A flat cover closes the electronics well under a spraying drone, and this gasket keeps rinse water and pesticide mist out of the joint. Measured from the well's centre, the cover has a regular eight-sided rim, 131.4 mm across flats, which stands inside the gasket. Four of its flats face along x and y, and its corners are rounded to 9.7 mm. Eight round spacers, 7 mm across, at (75, 30) and (30, 75) mm and their mirror images, hold the two flat faces 2 mm apart. The gasket must pass between rim and spacers, and survive the cover's removal for service. We build 3,000 drones a year.

The spacers fix the squeezed gap at 2 mm, so the free thickness sets the seal. I take 3 mm closed-cell foam, which is squeezed by a third. That takes up some unevenness in two moulded faces without needing much force from the cover's screws.

The ring is eight-sided like the rim: 132 mm across flats inside and 140 mm outside, 4 mm wide all round. It clears the rim by 0.3 mm, so the rim centres it during assembly and stops it from creeping into the well. Its outer corners are rounded to 14 mm and pass the spacers with more than 2 mm to spare, so the ring needs no screw holes that could leak.

A steel-rule die cuts it from sheet in one stroke.

CAD program (OpenSCAD, mm):

```openscad
// Cover gasket.

$fn = 96;

GASKET_T = 3;
COVER_ROOM = 128;
corner_radius = 8;

thickness = GASKET_T;
eps = 0.01;

module octagon(flats) {
    rotate(22.5)
        circle(d = flats / cos(22.5), $fn = 8);
}

// An octagon with rounded corners, drawn in by inset all round.
module outline(flats, radius, inset = 0) {
    offset(r = radius - inset)
        octagon(flats - 2 * radius);
}

module outer() {
    outline(COVER_ROOM, corner_radius, -6);
}

module inner() {
    outline(COVER_ROOM, corner_radius, -2);
}

module ring() {
    difference() {
        linear_extrude(height = thickness)
            outer();
        translate([0, 0, -eps])
            linear_extrude(height = thickness + 2 * eps)
                inner();
    }
}

ring();
```
